In a wafer pre-aligner, this frame holds a lamp under the wafer's rim and a line sensor over it. In mm, x/y run from the beam, y toward the chuck; z from the tool's deck.
- Wafer: z 205, 0.775 thick, rim up to 8 past the beam; 5 clear.
- Chuck underside z 200.5, hub to y 28.
- Sheets slide below z 161.5; case opening 65 wide, y -46.5 to 26.5.
- Post at y -35: M4 at x ±25, z 135, 146; pins x ±20, z 140.5.
- Lens holder 38 wide, z 162.5–186, set screw z 176; window 35x1.
- CCD board z 220: 44x56, M3 x ±17, y -26, 16; sensor 41.6x10 with 29 mm line; filter 12x40.
- Lid: M2.5 x ±27.5, y -38, 18.
- Leads descend behind at x -10; their cover's M3: x -20, 0, z 157.5.
- 300 a year.

Lamp and sensor must stay in line across the wafer, so one piece holds both, with no joint between its arms. It is milled from 6061-T6 and anodised, 64 x 72 mm in plan.

The throat is 13 mm high, from z 199 to 212. That leaves 6 mm under the wafer and 6.2 mm over it, and the chuck passes 1.5 mm above the lower arm. Its back lies 20 mm behind the beam, 12 mm beyond a rim that is 8 mm out. The arms end 2 mm short of the chuck's hub.

The lens holder enters a 38 mm bore from below, with 13 mm of wall on each side. Above it the window is glued under a 1 mm lip.

Over the throat, a 5 x 33 mm slit passes the 29 mm line with 2 mm to spare at each end, and the filter covers it. The lower arm's underside is 0.7 mm above the sliding sheets. An 11 mm hole takes the leads down to the tail, which is 11 mm thick for the M4 threads.

The part in CadQuery (millimetres):

```python
"""Sensor frame. x and z are the brief's; y is the brief's plus 66, so the beam stands at y = 66."""

import math
import cadquery as cq

HEIGHT = 230
THREAD = {2.5: (0.45, 2.9, 5, 5.6), 3: (0.5, 3.4, 6.2, 6.72)}
DRILL_POINT = math.tan(math.radians(20)) / 2  # height of a 140 degree point, as a share of the diameter
TAP_SHORT = 6
TAP_MEDIUM = 7
DOWEL_SLIP = 3.05
BEAM_Y = 66
TOWER_W, TOWER_Y, TOWER_CHAMFER = 64, 20, 2.5
LEAD_HOLE, LEAD_HOLE_D = (-10, 166), 3.3  # opens into the cable way, where the lamp's lead turns down
TOWER_END, TOWER_FOOT, LID_T = 92, 162.2, 3
THROAT_Y, THROAT_Z = 46, (199, 212)
TAIL_END = 31
TAIL_Z = 130
CABLE_WAY, CABLE_WAY_D, CHANNEL_W = (LEAD_HOLE[0], 30), 11, 12  # passes the CCD cable's plug
HOLDER_D, HOLDER_Z, HOLDER_SCREW_Z = 38, (162.5, 186), 176
LENS_D = 35
LAMP_Z = 166
LEAD_SLOT_END = (LEAD_HOLE[0], -7.5, 2.5)
LEAD_GROOVE_W = 8
LEAD_GROOVE_Z = LAMP_Z + LEAD_SLOT_END[2]
LEAD_COVER_SCREW_Z = 157.5
CCD_Z, SLIT, APERTURE, GLASS_Z, GLASS_T, LENS_ROOM = 220, (5, 33), 33, 197, 1, LENS_D + 0.2
CCD_BOARD_W = 44
CCD_POCKET = (14, 45)
SLIT_TOP = THROAT_Z[1] + 2


def row(count, pitch, middle=0):
    return [middle + (k - (count - 1) / 2) * pitch for k in range(count)]


def pair(pitch, middle=0):
    return row(2, pitch, middle)


def grid(us, vs):
    return [(u, v) for u in us for v in vs]


TAIL_HOLES, TAIL_DOWELS = grid(pair(50), (135, 146)), grid(pair(40), [140.5])
LEAD_COVER_HOLES = grid(pair(20, CABLE_WAY[0]), [LEAD_COVER_SCREW_Z])
LID_HOLES, CCD_HOLES = grid(pair(55), (TOWER_Y + 8, TOWER_END - 8)), grid(pair(34), (40, 82))


def level(z):
    return cq.Workplane("XY", origin=(0, 0, z))


def block(xs, ys, zs):
    """A box between limits."""
    size = [high - low for low, high in (xs, ys, zs)]
    return cq.Workplane("XY").box(*size, centered=False).translate((xs[0], ys[0], zs[0]))


def pad(size, zs, at=(0, 0), radius=0):
    return block(pair(size[0], at[0]), pair(size[1], at[1]), zs).edges("|Z").fillet(radius)


def drilled(plane, points, d, deep):
    return plane.pushPoints(points).circle(d / 2).extrude(deep)


def tapped(plane, points, size, deep):
    """Threaded holes down from a plane, each ending in the point of a 140 degree drill."""
    pitch = THREAD[size][0]
    core, end = size - pitch, deep + 2 * pitch
    hole = (
        cq.Workplane("XZ")
        .polyline([
            (0, 0),
            (size / 2, 0),
            (size / 2, -deep),
            (core / 2, -deep),
            (core / 2, -end),
            (0, -end - DRILL_POINT * core),
        ])
        .close()
        .revolve(360, (0, 0), (0, 1))
        .val()
    )
    return plane.pushPoints(points).eachpoint(lambda loc: hole.moved(loc), True)


def seat(point, d, deep, lead_in=0.4):
    bore = cq.Workplane("XY", origin=point).circle(d / 2).extrude(deep)
    return bore.union(
        cq.Workplane(obj=cq.Solid.makeCone(d / 2 + lead_in, d / 2, lead_in, cq.Vector(*point), cq.Vector(0, 0, 1)))
    )


top, beam = HEIGHT - LID_T, (0, BEAM_Y)
front = cq.Workplane("XZ", origin=(0, TOWER_Y, 0))
tail = cq.Workplane("XZ", origin=(0, TAIL_END, 0))
side = cq.Workplane("YZ", origin=(TOWER_W / 2, 0, 0))

frame = (
    block(pair(TOWER_W), (TOWER_Y, TOWER_END), (TAIL_Z, top))
    .edges("|Z")
    .chamfer(TOWER_CHAMFER)
    .cut(drilled(front, [LEAD_HOLE], LEAD_HOLE_D, TOWER_Y - CABLE_WAY[1]))
)

# Tail and throat
throat = block(pair(TOWER_W), (THROAT_Y, TOWER_END + 10), THROAT_Z).edges("|X").fillet(5.5)
frame = (
    frame.cut(block(pair(TOWER_W), (TAIL_END, TOWER_END), (TAIL_Z, TOWER_FOOT)))
    .cut(throat)
    .cut(drilled(tail, TAIL_HOLES, 4, TAIL_END - TOWER_Y))
    .cut(drilled(tail, TAIL_DOWELS, DOWEL_SLIP, TAIL_END - TOWER_Y))
    .cut(drilled(tail, LEAD_COVER_HOLES, 3, TAIL_END - TOWER_Y))
    .cut(drilled(front, LEAD_COVER_HOLES, THREAD[3][1], -(TAIL_END - TOWER_Y - TAP_MEDIUM)))
)

# Lamp room in the lower arm; the lead lies in a groove over the lead cover, and comes down with the holder
frame = (
    frame.cut(block(pair(LEAD_GROOVE_W, CABLE_WAY[0]), (CABLE_WAY[1], BEAM_Y), (TOWER_FOOT, LEAD_GROOVE_Z)))
    .cut(seat((*beam, TOWER_FOOT), HOLDER_D, HOLDER_Z[1] - TOWER_FOOT))
    .cut(drilled(level(HOLDER_Z[1]), [beam], LENS_ROOM, GLASS_Z + GLASS_T - HOLDER_Z[1]))
    .cut(drilled(level(GLASS_Z), [beam], APERTURE, 4))
    .cut(drilled(side, [(BEAM_Y, HOLDER_SCREW_Z)], 3, -TOWER_W / 2))
    .cut(drilled(side, [(BEAM_Y, HOLDER_SCREW_Z)], THREAD[3][1], -6))
)

# CCD room in the upper arm, and the cable way down the back
ccd_room = block(pair(CCD_BOARD_W + 2), (TOWER_Y + 3, TOWER_END - 2.5), (CCD_Z, top)).edges("|Z").fillet(3.5)
channel = (
    level(TAIL_Z)
    .center(CABLE_WAY[0], TAIL_END)
    .slot2D(2 * (TAIL_END - CABLE_WAY[1]) + CHANNEL_W, CHANNEL_W, 90)
    .extrude(TOWER_FOOT - TAIL_Z)
)
frame = (
    frame.cut(ccd_room)
    .cut(pad(CCD_POCKET, (SLIT_TOP, CCD_Z), beam, 2.5))
    .cut(pad(SLIT, (THROAT_Z[1] - 1, CCD_Z), beam, 2.2))
    .cut(drilled(level(TOWER_FOOT), [CABLE_WAY], CABLE_WAY_D, CCD_Z - TOWER_FOOT))
    .cut(channel)
)
for holes in (tapped(level(CCD_Z), CCD_HOLES, 3, 5.5), tapped(level(top), LID_HOLES, 2.5, TAP_SHORT)):
    for hole in holes.vals():
        frame = frame.cut(cq.Workplane(obj=hole))

result = frame
```
